An emergency stop button needs a mount on the side of a machine's slotted skid, where a palm may strike it with 150 N toward the rear. Take as datum the point on the skid's side face that is level with the button's axis and in line with the back of its box: the box is 54 mm square, centred 27 mm outboard, with two M4 threads in its back, one 16 mm outboard and 16 mm below the middle, the other 16 mm inboard and 16 mm above, and a cable gland 22 mm across its corners in the middle of its back. The skid's slots, which take M5 screws, run 16 mm above and 14 mm below the datum. The works needs 30 a year.

Two faces at a right angle are all that is needed, so a stock angle of 50 x 50 x 4 mm in 6063-T6 does it. I saw off 48 mm, which stays within the box's height, and drill it in a jig.

One leg lies on the skid, with two 5.5 mm holes 30 mm behind the corner, one for each slot, so the bracket can't swing. The other stands behind the box, with two 4.5 mm holes on a diagonal and a 23 mm hole through which the gland passes.

A blow of 150 N acts 25 mm outboard of the middle of the skid's leg. The weakest section is there, through the two screw holes: 3.75 N m on 37 x 4 mm gives 38 MPa, which the alloy bears easily.

The part in build123d (millimetres):

```python
"""Stop bracket. Origin at the outer corner, level with the button: the skid's leg runs along x, the box's along y."""

from build123d import *

UP = (0, 0, 1)
LEFT = (-1, 0, 0)
FRONT = (0, -1, 0)
SIDES = (-1, 1)
UNDER = (Align.CENTER, Align.CENTER, Align.MAX)
CLEAR = {3: 3.4, 4: 4.5, 5: 5.5, 6: 6.6, 8: 9}
PROFILE = 30  # slotted profile 30, slot 8
SKID_Z = 50
STOP_BOX = 54
SKID_MID = SKID_Z + PROFILE
STOP_Z = 79
STOP_HOLES = [(s * 16, s * 16) for s in SIDES]
STOP_BRACKET_T, STOP_BRACKET_H, STOP_BRACKET_LEG, STOP_BRACKET_SCREW, STOP_GLAND_WAY = 4, 48, 50, 30, 23  # angle 50 x 50 x 4


def at(point, z=UP, x=None):
    """A place at a point, with its z axis along z."""
    return Location(Plane(origin=point, z_dir=z, x_dir=x))


def block(xs, ys, zs, mode=Mode.ADD):
    """A box between two values on each axis."""
    with Locations((min(xs), min(ys), min(zs))):
        Box(*(abs(b - a) for a, b in (xs, ys, zs)), align=Align.MIN, mode=mode)


def holes(points, facing, *steps):
    """Holes of one or more steps (diameter, depth) in a face."""
    with Locations(*[at(p, facing) for p in points]):
        for d, depth in steps:
            Cylinder(d / 2, depth, align=UNDER, mode=Mode.SUBTRACT)


t, zs = STOP_BRACKET_T, (-STOP_BRACKET_H / 2, STOP_BRACKET_H / 2)
with BuildPart() as bracket:
    block((0, STOP_BRACKET_LEG), (0, t), zs)
    block((0, t), (0, STOP_BRACKET_LEG), zs)
    holes([(0, STOP_BOX / 2 - x, z) for x, z in STOP_HOLES], LEFT, (CLEAR[4], t))
    holes([(0, STOP_BOX / 2, 0)], LEFT, (STOP_GLAND_WAY, t))
    holes([(STOP_BRACKET_SCREW, 0, SKID_MID + s * PROFILE / 2 - STOP_Z) for s in SIDES], FRONT, (CLEAR[5], t))

result = bracket.part
```
